Twenty of these are needed a year, one on the back of each sensor glove. The part joins the glove's modules electrically and holds them on a plastic mount.

Datum: midway between the mount's two fixings, x toward the fingers.

- Modules, all with 0.64 mm square pins at 2.54 mm: a controller, 48.2 × 17.8 mm, with two rows of 17 pins 15.24 mm apart; an inertial sensor, 20.3 × 15.6 mm, with one row of 8; two 4-pin headers. Also three buttons, a lamp and wire links.
- Supply and ground must be within reach on both long sides.
- Fixing at x −36.8 mm: a stud with a 2.8 mm neck, 2.1 mm long, under a 6.5 mm head. The part slides onto it from the front.
- Fixing at x 36.8 mm: an M2.5 screw.
- Lift: 20 N at the wrist end.
- Room: 90 × 60 mm.

Everything that plugs in has pins at 2.54 mm, so I lay the whole board out on that grid. It is FR4, 1.6 mm thick, etched and drilled.

The controller takes 17 columns and the inertial sensor 8. With links and buttons, 30 columns are enough, and the board comes to 81 × 51 mm. There are 14 rows, the outer two on each side for supply and ground. The 420 holes are 1 mm, as a 0.64 mm square pin measures 0.9 mm across its corners.

The centre line stays free of holes for the fixings. At the wrist a 3.2 mm slot, open to the edge, slides round the stud's neck. The head then overlaps the board by 1.65 mm on each side and takes the lift. The slot's mouth is chamfered by 0.5 mm to find the neck. The 1.6 mm thickness leaves 0.5 mm under the head, so the board slides freely. At the front, a 3.2 mm hole clears the screw.

The model, in build123d:

```python
"""Carrier board."""

from build123d import *

BOARD_L, BOARD_W, BOARD_T, BOARD_R = 81, 51, 1.6, 2.5
PITCH, COLUMNS, HOLE_D, MOUNT_D = 2.54, 30, 1, 3.2  # the 0.1 inch prototyping grid
FIELD_ROWS, PLUS_ROW, GROUND_ROW = (3, 5, 7, 9, 11), 15, 17  # in half pitches to each side of the centre line
GRID_ROWS = sorted(s * r for r in (*FIELD_ROWS, PLUS_ROW, GROUND_ROW) for s in (1, -1))
LEAD_IN = 0.5


def hole(column, row):
    return (column - (COLUMNS + 1) / 2) * PITCH, row * PITCH / 2


with BuildPart() as board:
    with BuildSketch() as outline:
        RectangleRounded(BOARD_L, BOARD_W, BOARD_R)
        SlotCenterPoint((-BOARD_L / 2, 0), hole(1, 0), MOUNT_D, mode=Mode.SUBTRACT)  # for the mount's stud, under the controller
        chamfer(outline.vertices().sort_by_distance((-BOARD_L / 2, 0, 0))[:2], LEAD_IN)
        with Locations([hole(column, row) for column in range(1, COLUMNS + 1) for row in GRID_ROWS]):
            Circle(HOLE_D / 2, mode=Mode.SUBTRACT)
        with Locations(hole(COLUMNS, 0)):
            Circle(MOUNT_D / 2, mode=Mode.SUBTRACT)
    extrude(amount=BOARD_T)

result = board.part
```
